This bolt is the upper pivot of the link that carries a derailleur's cable arm. It stands out from one side of an aluminium body, and the link swings 32 degrees on it.

From the body's rear face, going in: a 5.1 mm relief 1 mm deep, then M5 x 0.8 thread to 8 mm. Going out: a 0.5 mm plastic washer, the link's boss (11.7 mm long, 7.0 mm bore), and a second 0.5 mm washer. Both washers are 10 mm across. The boss should have about 0.2 mm of end play in all, however hard the bolt is tightened.

At worst the link pushes sideways with 400 N, centred 9 mm from the body's face. The outer end is in plain view and in the weather. It is fitted once, at the factory, with thread locker. 150,000 a year.

Tightening must not pinch the link, so the bolt has a shoulder that seats on the body. Its length is the stack plus the play: 11.7 + 2 × 0.5 + 0.2 = 12.9 mm. It is ground to 6.95 mm, which leaves 0.05 mm in the bore.

Stainless 304 stands the weather. The blank is cold headed and the M5 thread rolled. Rolling leaves a plain neck of 4.48 mm under the shoulder, and the body's relief takes it.

The load bends the bolt with 400 × 9 = 3.6 N·m. The neck alone would see about 400 MPa, so the shoulder must be pulled up hard. At 3 N·m the thread clamps it with about 3 kN, and the seated face carries the bending.

Neck and thread together are 6.5 mm long and stop short of the tapped depth. The domed head, 10 mm across, covers the outer washer and takes a 3 mm hexagon key.

The model, in CadQuery:

```python
"""Pivot bolt, along z: z = 0 is the underside of the head, and the thread points down.
The body's rear face lies at z = -SHOULDER. BODY_REAR and BOSS_X are places on the derailleur, counted forward from the seat tube's axis."""

import math

import cadquery as cq

PLAY, END_PLAY = 0.05, 0.1  # running fits: off the shaft, and at each side of a link
PIN_LEAD = 0.1
PIVOT_D = 7
PIVOT_HEAD, PIVOT_SOCKET = (10, 2.8), (3, 4.5)
PITCH = {4: 0.7, 5: 0.8}
BODY_REAR = -13.8
PIVOT_THREAD = 6.5
WASHER_T = 0.5
BOSS_X = (-26.1, -14.4)
SHOULDER = BODY_REAR - BOSS_X[0] + WASHER_T + END_PLAY


def rounded(corners):
    """A face from corners (u, v, radius)."""
    points = [(u, v) for u, v, _ in corners]
    face = cq.Sketch().polygon([*points, points[0]])
    for u, v, radius in corners:
        if radius:
            face = face.reset().vertices(cq.selectors.NearestToPointSelector((u, v, 0))).fillet(radius)
    return face.reset()


def turned(corners):
    """A piece revolved about z from corners (r, z, radius)."""
    return cq.Workplane("XZ").placeSketch(rounded(corners)).revolve(360, (0, 0, 0), (0, 1, 0))


def thread_blank(diameter):
    """The diameter that a thread is rolled from."""
    return diameter - 0.65 * PITCH[diameter]


def shank(diameter, length, z=0):
    """Corners of a rolled thread below a shoulder at z, from its tip up."""
    r, neck, pitch = diameter / 2, thread_blank(diameter) / 2, PITCH[diameter]
    return [(0, z - length, 0), (r - 0.5, z - length, 0), (r, z - length + 0.5, 0), (r, z - pitch, 0), (neck, z - pitch, 0), (neck, z, 0)]


def socket_mouth(across, top):
    """Corners of the countersink round a hexagon socket."""
    return [(0.6 * across, top, 0), (0.48 * across, top - 0.1 * across, 0), (0, top - 0.1 * across, 0)]


PIVOT_R = (PIVOT_D - PLAY) / 2
PIVOT_BOLT = [*shank(5, PIVOT_THREAD, -SHOULDER), (PIVOT_R - PIN_LEAD, -SHOULDER, 0), (PIVOT_R, 2 * PIN_LEAD - SHOULDER, 0), (PIVOT_R, 0, 0),
              (PIVOT_HEAD[0] / 2, 0, 0.3), (PIVOT_HEAD[0] / 2, 1.4, 1), (2.8, PIVOT_HEAD[1], 2.5), *socket_mouth(PIVOT_SOCKET[0], PIVOT_HEAD[1])]


def socket_bolt(corners, across, depth):
    top = max(z for _, z, _ in corners)
    socket = cq.Workplane("XY", origin=(0, 0, top)).polygon(6, across / math.cos(math.pi / 6)).extrude(-depth)
    return turned(corners).cut(socket)


result = socket_bolt(PIVOT_BOLT, *PIVOT_SOCKET)
```
